Wiping water and spilt powder must be kept from creeping in under a spice grinder's steel cup. The cup sits metal to metal on a 29 mm central hub and on four bosses at radius 23.5 mm, 90 degrees apart, which are 8.3 mm across with a small fillet at the root; around them lies a flat aluminium deck, 66 mm across, 1.4 mm below the cup's floor, and the part that fills this space may push back on the cup's four M4 screws with no more than 200 N in all. Expect a dry, slightly warm joint that is seldom opened, and 20,000 pieces a year.

The metal faces fix the gap at 1.4 mm, so the gasket must be soft enough to fill it without lifting the cup. EPDM sponge does that and stands warmth and damp. At 2 mm thick it is squeezed by 30%, with an estimated 150 N, or under 40 N a screw.

The ring covers the whole deck, 66 mm outside, and its 29.5 mm bore slips over the hub. Four 9 mm holes clear the bosses, so no sponge is pinched between boss and cup, where it would tilt the seat. At least 4.2 mm of sponge remains between each hole and the bore, and 5 mm to the outer edge, enough to handle without tearing.

All its edges are straight cuts through flat sheet, so a steel-rule die makes it with cheap tooling.

The model, in CadQuery:

```python
"""Cup gasket."""

import cadquery as cq

DECK_R = 33
CUP_SCREW_R, GASKET_T, GASKET_BORE, GASKET_HOLE = 23.5, 2, 29.5, 9  # sponge, squeezed 30% by 150 N

gasket = (
    cq.Workplane("XY")
    .circle(DECK_R)
    .circle(GASKET_BORE / 2)
    .extrude(GASKET_T)
    .faces(">Z")
    .workplane()
    .polarArray(CUP_SCREW_R, 0, 360, 4)
    .hole(GASKET_HOLE)
)

result = gasket
```
